The carrying strand of a conveyor belt needs a surface to slide on, and the two side rails need tying together. One piece should do both.

Heights are from the rails' underside, lengths from mid-conveyor. The rails' inner faces are 200 mm apart. M4 screws come through each rail at 22 mm height, at -330, 0 and +330 mm, and must find a thread in your part. The belt is 190 mm wide and its underside runs at 38 mm, level with the tops of the end rollers. Those rollers come to within 431 mm of the middle, and one of them can move 8 mm closer when the belt is slackened. The upper face of the returning strand runs 10 mm below the datum.

The belt carries 5 kg at 0.15 m/s, and the whole load may stand on one spot. Dry classroom, 40 pieces a year.

A belt rubs here all day, so I want a bare, smooth surface with no coating to wear through: 304 stainless sheet, cut by laser and folded twice into a channel.

The top is 200 mm wide over the folds. With a 4 mm outside radius at each, 192 mm stays flat for the 190 mm belt. The sides hang 28 mm and lie against the rails. The bed is 840 mm long, which leaves 11 mm to each roller, and still 3 mm when the movable one is right in. A square laser-cut edge at its ends would scrape the belt's underside, so the top edge at each end is rounded to 0.5 mm. It is rounded and smoothed before the bed is folded, while it is still one straight edge, and so the rounding runs on down the sides.

For thickness I put 50 N in the middle and let only 100 mm of length share it. A 2 mm sheet then sags about 0.65 mm over 200 mm; 1 mm sheet would sag eight times as much.

Two millimetres hold barely three M4 threads, so each side has three 5.4 mm holes for self-clinching nuts. These must be the hardened stainless kind made for stainless sheet, as ordinary ones are too soft to clinch into 304. Six screws then tie the rails at the bed's width.

The part in FreeCAD (millimetres):

```python
"""Slider bed."""

import FreeCAD as App
import Part
from FreeCAD import Vector

Y = Vector(0, 1, 0)
CLINCH = {4: (5.4, 7.9, 2), 6: (8.7, 11, 4)}  # self-clinching nuts: hole, body, height
SHEET = 2
ROLLER_D = 48
RAIL_GAP = 200
AXLE_HEIGHT = 14
BED_L, BED_FLANGE, BED_SCREWS_X, BED_SCREW_Z = 840, 28, (-330, 0, 330), 22
BED_ROUND = 0.5  # radius of the outer edge at each end, where the belt runs on and off; smoothed before folding

BED_TOP = AXLE_HEIGHT + ROLLER_D / 2

half, low = RAIL_GAP / 2, BED_TOP - BED_FLANGE


def rounded_block(half_width, top, radius):
    """A block as long as the bed, with its two long upper edges rounded."""
    block = Part.makeBox(BED_L, 2 * half_width, top - low, Vector(-BED_L / 2, -half_width, low))
    edges = [e for e in block.Edges
             if e.CenterOfMass.z > top - 0.01 and abs(e.CenterOfMass.x) < 0.01]
    return block.makeFillet(radius, edges)


# the inside radius of the folds is one thickness
bed = rounded_block(half, BED_TOP, 2 * SHEET).cut(rounded_block(half - SHEET, BED_TOP - SHEET, SHEET))

# each screw hole goes through both flanges
bed = bed.cut([Part.makeCylinder(CLINCH[4][0] / 2, RAIL_GAP + 2, Vector(x, -half - 1, BED_SCREW_Z), Y)
               for x in BED_SCREWS_X])

ends = [e for e in bed.Edges
        if e.CenterOfMass.z > BED_TOP - 0.01 and abs(e.CenterOfMass.x) > BED_L / 2 - 0.01]
bed = bed.makeFillet(BED_ROUND, ends)  # runs on round the folds and down the sides

result = bed
Part.show(result)
```
